- Sits at each end of a servo motor's rotor. Metal is drilled out of it to balance the rotor, and it supports the end of the band that holds the magnets.
- Datum: end face of the rotor's iron pack, on the axis.
- Shaft: steel, 24.05 h6. It turns at 3000 rpm, with the rotor up to 100 K above room temperature.
- A shaft collar, 31 mm across, stands 5 mm from the pack at one end. Against it the shaft has a grinding run-out, 2 mm wide and 0.3 mm deep.
- Magnets: radius 21 to 24, nominally flush with the pack. Their length varies, so they need 0.5 mm of free room.
- Small bumps on the pack's face, 0.25 mm high, at radius 16.5 to 18.5.
- Band: 48 mm inside, running 4 mm past the pack.
- It must not lead the magnets' field round their ends.
- 10,000 a year.

A steel ring would short the magnets' field at their ends, so I take aluminium 6061-T6. It also drills easily for balancing. The ring is turned from thick tube.

Aluminium outgrows the steel shaft by 0.029 mm over 100 K on this diameter. The bore is therefore 23.98 H7, 0.036 to 0.07 mm tight when cold, and about 0.007 mm remains at worst when hot.

The ring is 5 mm long, which fills the space to the collar. Only a land 31 mm across touches the pack. Beyond it the face stands back 0.5 mm, which gives the magnets their free room and clears the bumps by 0.25 mm.

The rim is 48 mm, level with the magnets, so the band runs straight on to it and its edge has something to lie on. Chamfers of 0.5 mm ease the ring on to the shaft.

CAD program (build123d, mm):

```python
"""Balance ring. Its rim carries the band's edge."""

from build123d import *

LEAD_IN = 0.5
ROTOR_D = 48
ROTOR_BORE, ROTOR_TIGHT = 24, 0.05  # the iron pack's bore, and how much larger the shaft is
RING_LEN, RING_TIGHT = 5, 0.07
RING_BORE = ROTOR_BORE + ROTOR_TIGHT - RING_TIGHT
RING_LAND_D, RING_LAND = 31, 0.5  # only this land lies on the pack, so the magnets have that much room at each end


def half_section(points):
    """A face through (radius, z) points, to be revolved about Z; a third number rounds that corner."""
    with BuildSketch(Plane.XZ) as section:
        with BuildLine():
            Polyline(*[p[:2] for p in points], close=True)
        make_face()
        for r, z, radius in (p for p in points if len(p) > 2):
            fillet(section.vertices().sort_by_distance((r, z, 0))[0], radius)
    return section.sketch


# Its face is drilled where each rotor needs it for balance; left plain
bore, rim, c = RING_BORE / 2, ROTOR_D / 2, LEAD_IN
with BuildPart() as ring:
    revolve(half_section([(bore + c, 0), (RING_LAND_D / 2, 0), (RING_LAND_D / 2 + RING_LAND, RING_LAND), (rim, RING_LAND), (rim, RING_LEN - c), (rim - c, RING_LEN),
                          (bore + c, RING_LEN), (bore, RING_LEN - c), (bore, c)]), axis=Axis.Z)

result = ring.part
```
